Body of a 230 V filter fan for cabinet walls; 60,000 a year, UL 94 V-0. Datum: front face on the fan axis, z inward, mm.

- Wall: enters a 177 square cut-out from outside and grips 1 to 4 sheet without tools; released only from inside.
- Foam seal: 3.6 wide, 3 high, 194.6 square outside, corner radius 7. Squeeze 25 to 50%, about 110 N.
- Filter: 10 thick, back at z 27. No air may bypass it; splashes must drain forward.
- Blades start at z 54; fingers stay out (ISO 13857).
- Louvre: two catches 10 wide hook down at x ±29.5, y 82.3, z 14.
- Side covers: rest at z 4; legs 14 wide hook outward at x ±84.4, y ±69, z 15. Ribs 1.2 thick, from z 2 to 4, at x ±93.2 and ±96.2 can locate them; at each leg four cross ribs, as thick and 4 apart, centred on y ±69, fill the space between these.
- Fan plate: 172 square, 2 thick, front at z 33. Windows 6.4 x 11 on the diagonals, radius 104.6; edge recesses 45.2 long at 84.85 from the axis.

Sixteen springy tongues, a tray and a guard in one piece call for injection moulding, in ABS V0.

The seal allows less than 1 mm of travel, but the sheet varies by 3 mm. Each corner therefore has four tongues with two teeth each, giving eight faces from 1.7 to 5.05 mm behind the flange, at most 0.65 mm apart. The tongues are rooted at z 30 for length and stand outside closed walls, so no air bypasses the filter there. Four slides form the room beneath them.

The groove is 1.2 mm deep and leaves 1.8 mm of seal proud. The tray's walls have 1° of draft, so its floor drains forward.

Grid slots are 7.6 mm at most, 27 mm before the blades, where 20 mm is required. Loops hold the louvre's catches, ledges the cover legs, and keys between the covers' ribs locate them. Four barbed posts and six hooks take the fan plate. Windows under the barbs let the mould form them, and slots free the wall so that the hooks can spring.

The model, in CadQuery:

```python
"""Housing."""

import cadquery as cq

WALL, DRAFT, BLEND, PLAY = 2, 0.6, 0.6, 0.2
HALF = 101
CORNER = 4.3
SKIRT_Z = 5.5
RIB_XS, RIB_T = (87.2, 90.2, 93.2, 96.2), 1.2
CATCH_X = 29.5
CATCH_W = 10
KEEPER_W, KEEPER_T, KEEPER_IN, KEEPER_OUT, KEEPER_Z = 14, 3, 81.1, 82.3, 14
LEG_Y = 69
LEG_W = 14
LEG_RIBS = 4
LEG_RIB_PITCH = 4
LEDGE, LEDGE_Z, KEY_L = 84.4, 15, 14
CUTOUT = 177
FLANGE, FLANGE_Z, SEAL_Z, LIP_W, LIP_Z = 98.5, 4, 6.5, 45, 4.8
TRAY, TRAY_Z = 87.5, 33
TONGUES, TONGUE_X, TONGUE_PITCH, TONGUE_Y, SLIT, RECESS = 4, 73.2, 3.6, 85.5, 1.2, 85
TONGUE_Z = 30  # rooted far enough back to spring
SHEET, SHEET_STEP = 1.7, 0.9  # from the flange to the first tooth, and from tongue to tongue
TOOTH, TOOTH_STEP, NOSE, SPLAY = 0.9, 0.65, 0.8, 0.2
HOOK_X, HOOK_Y, HOOK_W, HOOK_Z = 20, 85, 5, 37.5
HOOK_SLOT = 32  # the length of wall that springs with a hook
POST_R, POST_W, POST_T, POST_Z = 106, 6.2, 1.5, 39.5
BARB = 0.8  # of posts and hooks over the carrier, as much as they can spring
EYE_R = 104.6
EYE_H = 6.4
GRID, GRID_R, GRID_Z, GRID_RINGS, GRID_PITCH = 152, 34, 27, 10, 8.8  # slots under 8 (ISO 13857)
SPRUE_D = 3.6
WELL_R, WELL_W, WELL_H, WELL_Z, WELL_WALL = 106.5, 8.6, 5.6, 26, 1.4
GASKET, GASKET_W, GASKET_R = 97.3, 3.6, 7
GASKET_SUNK = 1.2
PLATE_NOTCH = HOOK_Y - 0.15
PLATE_Z = TRAY_Z + WALL
ROOM, STEP = TRAY - WALL, TONGUE_X - WALL


def turn(angle):
    """A turn about the housing's axis."""
    return cq.Location((0, 0, 0), (0, 0, 1), angle)


def pairs(x, *angles):
    """Places at -x and x on each of the sides at the given angles."""
    return [turn(a) * cq.Location((s * x, 0, 0)) for a in angles for s in (-1, 1)]


def put(part, places):
    """Separate copies of a part, one at each place."""
    return cq.Workplane(obj=cq.Compound.makeCompound([part.val().moved(place) for place in places]))


CORNERS = [turn(45 + 90 * k) for k in range(4)]
CATCH_KEEPERS = pairs(CATCH_X, 0)
LEDGES = pairs(LEG_Y, 90, -90)
HOOKS = pairs(HOOK_X, 0, 90, -90)
RECESS_FLOOR = [(RECESS, SEAL_Z), (RECESS - 0.5, TONGUE_Z)]


def bar(outline, width, x=0):
    """A (y, z) outline drawn out to a width, centred on x."""
    return cq.Workplane("YZ", origin=(x - width / 2, 0, 0)).polyline(outline).close().extrude(width)


def block(w, h, z0, z1, x=0, y=0, r=0, draft=DRAFT):
    """A block that is w x h at z0 and narrows toward z1."""
    profile = cq.Sketch().rect(w, h)
    if r:
        profile = profile.vertices().fillet(r)
    plane = cq.Plane(origin=(x, y, z0), xDir=(1, 0, 0), normal=(0, 0, z1 - z0))
    return cq.Workplane(plane).placeSketch(profile).extrude(abs(z1 - z0), taper=draft)


def octagon(half, corner, z0, z1):
    """A square plate with chamfered corners."""
    return (
        cq.Workplane("XY", origin=(0, 0, z0))
        .rect(2 * half, 2 * half)
        .extrude(z1 - z0)
        .edges("|Z")
        .chamfer(corner)
    )


def keeper():
    """A loop on the tray's wall for a catch."""
    front = KEEPER_Z - KEEPER_T
    loop = block(KEEPER_W, 5, KEEPER_Z, front, y=KEEPER_IN + 2.5, draft=0)
    return loop.cut(block(CATCH_W + 4 * PLAY, 5, KEEPER_Z, front, y=KEEPER_OUT + 2.5, draft=0))


def tongue(k):
    """(y, z) outline of a corner clip's tongue, from its root round the tip. One of its two square teeth stands
    behind the sheet, while the step before that tooth lies against the edge of the cut-out."""
    y, z = CUTOUT / 2 + SPLAY * k, SEAL_Z + SHEET + SHEET_STEP * k
    crest = y + 2 * TOOTH  # low enough to pass between tray and cut-out
    return [(TONGUE_Y, TONGUE_Z), (y - 1, z - NOSE), (y, z - NOSE), (y, z), (y + TOOTH, z), (y + TOOTH, z + TOOTH_STEP),
            (crest, z + TOOTH_STEP), (crest, z + 1.6), (CUTOUT / 2 - 0.2, 22), (TRAY - 0.2, TRAY_Z), (TONGUE_Y, TRAY_Z)]


def tray_room():
    """The inside of the tray, stepped in under the corner clips."""
    return (
        block(2 * ROOM, 2 * (ROOM - WALL), FLANGE_Z, TRAY_Z - WALL, draft=1)
        .union(block(2 * STEP, 2 * ROOM, FLANGE_Z, TRAY_Z - WALL, draft=1))
        .edges("not <Z")
        .fillet(BLEND)
    )


def back_pockets():
    """Wells that give the posts their springy length, and windows behind keepers and ledges, which the carrier covers."""
    well = block(WELL_W, WELL_H, TRAY_Z, WELL_Z, y=WELL_R)
    window = block(KEEPER_W + 0.6, 5.2, TRAY_Z, KEEPER_Z, y=ROOM - 2.5)
    slot = block(LEG_W + 1.2, 2.4, TRAY_Z, LEDGE_Z, y=LEDGE)
    return [put(well, CORNERS), put(window, CATCH_KEEPERS), put(slot, LEDGES)]


def barb_windows():
    """Windows under the barbs of posts and hooks; those at the hooks free the wall from the floor, so that it springs."""
    post = block(POST_W + 0.6, 1.5, WELL_Z - WELL_WALL, PLATE_Z, y=POST_R + POST_T + 0.75)
    hook = block(HOOK_SLOT, 1.2, TRAY_Z - WALL - 1, PLATE_Z, y=HOOK_Y - 0.6, r=0.5, draft=0)
    return [put(post, CORNERS), put(hook, HOOKS)]


def gasket_ring(height):
    z0 = SEAL_Z - GASKET_SUNK
    inner = GASKET - GASKET_W
    ring = block(2 * GASKET, 2 * GASKET, z0, z0 + height, r=GASKET_R, draft=0)
    return ring.cut(block(2 * inner, 2 * inner, z0, z0 + height, r=GASKET_R - GASKET_W, draft=0))


def mat_grid():
    """Rings and spokes that carry the mat and keep fingers off the impeller."""
    rib = [(-0.6, GRID_Z), (0.6, GRID_Z), (0.8, TRAY_Z), (-0.8, TRAY_Z)]
    rings = cq.Workplane("XZ")
    for k in range(GRID_RINGS):
        rings = rings.polyline([(GRID_PITCH * (k + 1) + x, z) for x, z in rib]).close()
    grid = rings.revolve(360, (0, 0, 0), (0, 1, 0))
    spoke = bar([(1.6 * y, z) for y, z in rib], HALF, GRID_PITCH + HALF / 2)
    grid = grid.union(put(spoke, [turn(45 * k) for k in range(8)]))
    grid = grid.intersect(block(GRID + WALL, GRID + WALL, GRID_Z, TRAY_Z, r=GRID_R + 1, draft=0))
    # hub, with the stub of the sprue
    hub = cq.Workplane("XY", origin=(0, 0, TRAY_Z - WALL)).circle(GRID_PITCH).extrude(WALL)
    sprue = cq.Solid.makeCone(SPRUE_D / 2, SPRUE_D / 2 - 0.15, POST_Z - TRAY_Z + WALL, cq.Vector(0, 0, TRAY_Z - WALL))
    return grid.union(hub).union(cq.Workplane(obj=sprue))


post = block(POST_W, POST_T + 0.3, WELL_Z, POST_Z, y=POST_R + (POST_T + 0.3) / 2)
crest = EYE_R + EYE_H / 2 + BARB
for s in (-1, 1):
    post = post.union(bar([(POST_R + 1, PLATE_Z), (crest, PLATE_Z), (crest, PLATE_Z + 1.5), (crest - 1, POST_Z),
                           (POST_R + 1, POST_Z)], 1.6, s * (POST_W - 2) / 2))
nose = PLATE_NOTCH - BARB
hook = bar([(HOOK_Y, TRAY_Z), (TRAY - 0.5, TRAY_Z), (TRAY - 0.6, HOOK_Z), (HOOK_Y + PLAY, HOOK_Z),
            (nose, PLATE_Z + 0.6), (nose, PLATE_Z), (HOOK_Y, PLATE_Z)], HOOK_W)
ledge = bar([(ROOM + 0.1, SKIRT_Z), (LEDGE, LEDGE_Z), (ROOM + 0.1, LEDGE_Z)], LEG_W + 0.6)
# A key stands between a side cover's outer ribs and keeps the leg on its ledge
left, right = RIB_XS[-2] + (RIB_T + PLAY) / 2, RIB_XS[-1] - (RIB_T + PLAY) / 2
key = bar([(left, FLANGE_Z), (right, FLANGE_Z), (right, FLANGE_Z - 1.1), (left + 0.9, WALL + 0.1), (left, WALL + 0.1)], KEY_L)
key_y = LEG_Y + ((LEG_RIBS - 1) * LEG_RIB_PITCH + RIB_T + PLAY + KEY_L) / 2
recess = [*RECESS_FLOOR, (TONGUE_Y, TONGUE_Z), (TONGUE_Y, TRAY_Z), (FLANGE, TRAY_Z), (FLANGE, SEAL_Z)]
guide = [(TRAY - 1, SEAL_Z), (CUTOUT / 2 - PLAY, SEAL_Z), (TRAY - 0.3, TRAY_Z), (TRAY - 1, TRAY_Z)]

housing = (
    octagon(FLANGE, CORNER - 1, FLANGE_Z, SEAL_Z)
    .union(block(LIP_W, HALF - FLANGE, SEAL_Z, LIP_Z, y=-(HALF + FLANGE) / 2, draft=0))  # drip lip
    .cut(gasket_ring(GASKET_SUNK))
    .union(block(2 * TRAY, 2 * TRAY, SEAL_Z, TRAY_Z, draft=1))
)

# corner clips, outside the closed walls
housing = housing.union(put(bar(guide, 6), pairs(TONGUE_X - 3, 0, 180)))
housing = housing.cut(put(bar(recess, 20), pairs(TONGUE_X + 10, 0, 180)))
for k in range(TONGUES):
    housing = housing.union(put(bar(tongue(k), TONGUE_PITCH), pairs(TONGUE_X + (k + 0.5) * TONGUE_PITCH, 0, 180)))
slit = block(SLIT, 10, TRAY_Z, SEAL_Z, y=TONGUE_Y + 4.9)
for k in range(TONGUES + 1):
    housing = housing.cut(put(slit, pairs(TONGUE_X + k * TONGUE_PITCH, 0, 180)))
housing = housing.union(put(key, pairs(key_y, 90, -90)))

housing = (
    housing.cut(tray_room())
    .union(block(GRID + 2 * WALL, GRID + 2 * WALL, TRAY_Z - WALL, GRID_Z, r=GRID_R + WALL))  # mat seat
    .cut(block(GRID, GRID, GRID_Z, TRAY_Z, r=GRID_R))
    .union(mat_grid())
)
well_box = block(WELL_W + 2 * WELL_WALL, WELL_H + 2 * WELL_WALL, TRAY_Z - WALL, WELL_Z - WELL_WALL, y=WELL_R)
housing = housing.union(put(well_box, CORNERS))
for pocket in back_pockets():
    housing = housing.cut(pocket)
housing = housing.union(put(keeper(), CATCH_KEEPERS)).union(put(ledge, LEDGES))
housing = housing.union(put(post, CORNERS)).union(put(hook, HOOKS))
for window in barb_windows():
    housing = housing.cut(window)

result = housing
```
